Once the rollers of a small crossed roller bearing are in, something must close their loading hole and carry the race across it without a step. The hole is radial and 4.0 mm wide, in a ring 43 mm outside and 33.5 inside that slides into a 43 mm housing bore, and it opens through a 90 degree cone to 5.2 mm at the outside; a 2 mm pin crosses it parallel to the bearing's axis, 19.5 mm from that axis. The rollers, 1.5 × 1.45 mm, circle at 33.2 mm diameter on the hole's centre line, 1.53 apart with axes alternately crossed, and each loaded one presses with up to 200 N at 45 degrees; 3,000 are needed a year.

A step in the race would knock at every roller, so this piece is finished in its own ring. It is turned from 100Cr6, grooved with stock and slotted, reamed for the pin in its ring and hardened. Then it is pinned back in and ground with the race. It comes out once more to let the rollers in, and goes back into the same ring, the same way round.

The shank is 3.99 mm, a close slide in the hole. A 45 degree shoulder under a 4.6 mm head stops on the hole's cone and fixes the depth. The flat outer end lies 0.2 mm below the ring's outside at its middle and 0.09 at its edge, so the housing slides over it.

The pin holds it against the rollers. Two loaded ones push outward with 2 × 200 × 0.707 = 283 N, which is 45 MPa in a 2 mm pin in double shear.

A slot 1.5 mm wide and 0.3 deep runs along the race, so a blade can set the groove square before the pin goes in. But slot, groove and pin hole also fit half a turn round, and a race ground 0.02 mm off the plug's centre would then lie 0.04 to one side of the ring's, a step of 0.04 × 0.707 = 0.028 on its 45 degree flanks. So the outer end has a dot 0.5 mm wide and 0.2 deep, beside the slot and on the side that the pin enters from. It is drilled while the plug is in its ring for reaming, and lies on that side each time the plug goes back in.

The model, in build123d:

```python
"""Loading plug. Closes the loading hole and completes the outer race; it lies along x, at its radius from the axis."""

from build123d import *

BODY_D = 43.0
BOLT_CIRCLE = 39.0
PIN_D = 2.0
RACE_D = 33.2
RACE_GAP = 0.3  # between the two rings
ROLLER_D = 1.5
RACE_ROOT = 0.2  # radius in the apex, clear of the rollers' edges
RING_BORE = RACE_D + RACE_GAP
PLUG_D, PLUG_PLAY = 4.0, 0.01  # it is reamed, pinned and ground in its ring, so the race runs on without a step
PLUG_SEAT, PLUG_SUNK = 0.6, 0.2  # depth of the cone that its head stops on, and of its end below the outside
PLUG_SLOT_W, PLUG_SLOT_DEPTH = 1.5, 0.3  # along the race; a blade sets it square
PLUG_DOT_D, PLUG_DOT_DEPTH = 0.5, 0.2  # toward +z, where the pin enters; it shows which way round the plug was ground


def race_section(z):
    """The square track of the crossed rollers, in the XZ plane."""
    with BuildSketch(Plane.XZ) as track:
        with Locations((RACE_D / 2, z)):
            RectangleRounded(ROLLER_D, ROLLER_D, RACE_ROOT, rotation=45)
    return track.sketch


shank, seat, end = (PLUG_D - PLUG_PLAY) / 2, BODY_D / 2 - PLUG_SEAT, BODY_D / 2 - PLUG_SUNK
head = PLUG_D / 2 + PLUG_SEAT / 2
with BuildPart() as plug:
    with BuildSketch():
        Polygon((RACE_D / 2, 0), (end, 0), (end, head), (seat + PLUG_SEAT / 2, head), (seat - PLUG_PLAY / 2, shank), (RACE_D / 2, shank), align=None)
    revolve(axis=Axis.X)
    Cylinder(RING_BORE / 2, PLUG_D, mode=Mode.SUBTRACT)
    revolve(race_section(0), axis=Axis.Z, mode=Mode.SUBTRACT)
    with Locations((BOLT_CIRCLE / 2, 0)):
        Hole(PIN_D / 2)
    with Locations((end, 0)):
        Box(2 * PLUG_SLOT_DEPTH, 2 * PLUG_D, PLUG_SLOT_W, mode=Mode.SUBTRACT)
    with Locations((end, 0, (PLUG_SLOT_W / 2 + head) / 2)):
        Cylinder(PLUG_DOT_D / 2, 2 * PLUG_DOT_DEPTH, rotation=(0, 90, 0), mode=Mode.SUBTRACT)

result = plug.part
```
